- Keeps a 15 g motor from backing out of its gearbox neck; 20,000 a year.
- Datum: motor axis, x = 0 at the gearbox's output shaft, motor towards -x.
- Motor's rear face at x = -51.8, with a 10 mm boss 2 mm high and the shaft through it.
- The neck has two flats, 17.5 apart, on opposite sides of the axis. Each carries a hook 4.6 wide and 1.5 high from x = -33.9 to -31.3, with its ramp towards the motor and its square face towards the gearbox.
- Load: knocks of about 50 g, so 7.5 N along the axis.
- Goes on by hand from the motor's end, and must come off again for repair.

The strap is a U that runs from one hook round the motor's rear to the other. Polypropylene bends over the hooks again and again without cracking. Cut flat from 0.8 mm strip on a steel-rule die and folded hot, it needs no mould.

Each leg has a 3.4 x 5.2 mm window whose front edge meets the hook's square face at x = -31.3, so the motor has no slack. Another 3.3 mm of strap lies beyond the window. To pass a hook the leg lifts 1.5 mm over about 19 mm of length, a strain of 3 x 0.8 x 1.5 / (2 x 19²) = 0.5 %.

The strap is 12.5 mm wide. A 10.3 mm hole for the boss would leave only 1.1 mm on each side, so the end widens to a 16.3 mm eye with 3 mm all round. At a window, half the load gives 3.75 / (7.3 x 0.8) = 0.6 MPa.

The part in build123d (millimetres):

```python
"""Motor strap. Drawn about the motor's axis."""

from build123d import *

BOX_W = 22.5  # the gearbox's size along y; here only an ample length for the U and its windows
BOX_T = 18.8
SEAM = BOX_T / 2
NECK_T = 17.5
HOOK_X = -32.6
HOOK = (2.6, 4.6)
MOTOR_FACE = -26.8
CAN_L = 20
CAP_L = 5
MOTOR_TAIL_D = 10
MOTOR_END = MOTOR_FACE - CAN_L - CAP_L
STRAP_W, STRAP_T, STRAP_R, STRAP_TIP, STRAP_HOLE = 12.5, 0.8, 1.2, -28, MOTOR_TAIL_D + 0.3
STRAP_EYE = STRAP_HOLE + 2 * 3  # the strap widens round the boss
STRAP_WINDOW = (3.4, 5.2)


def flatted(d, across):
    """A circle with two flats, which face along x."""
    with BuildSketch() as section:
        Circle(d / 2)
        Rectangle(across, d + 1, mode=Mode.INTERSECT)
    return section.sketch


def along_motor(x, z=SEAM):
    """A plane across the motor; the flats of a section on it face along z."""
    return Plane((x, 0, z), x_dir=(0, 0, 1), z_dir=(1, 0, 0))


def strap_window_x():
    return HOOK_X + HOOK[0] / 2 - STRAP_WINDOW[0] / 2


with BuildPart() as strap:
    with BuildSketch(Plane.XZ) as side:
        for grow, mode in ((STRAP_T, Mode.ADD), (0, Mode.SUBTRACT)):
            with Locations((MOTOR_END - grow, 0)):
                RectangleRounded(BOX_W * 2, NECK_T + 2 * grow, STRAP_R + grow, align=(Align.MIN, Align.CENTER), mode=mode)
        split(bisect_by=Plane.YZ.offset(STRAP_TIP), keep=Keep.BOTTOM)
    extrude(amount=STRAP_W / 2, both=True)
    with BuildSketch(along_motor(MOTOR_END, 0)):
        add(flatted(STRAP_EYE, NECK_T - 2 * STRAP_R))
    extrude(amount=-STRAP_T)
    with Locations((strap_window_x(), 0)):
        Box(*STRAP_WINDOW, BOX_W, mode=Mode.SUBTRACT)
    with Locations(along_motor(MOTOR_END, 0)):
        Cylinder(STRAP_HOLE / 2, 2 * STRAP_T, mode=Mode.SUBTRACT)

result = strap.part
```
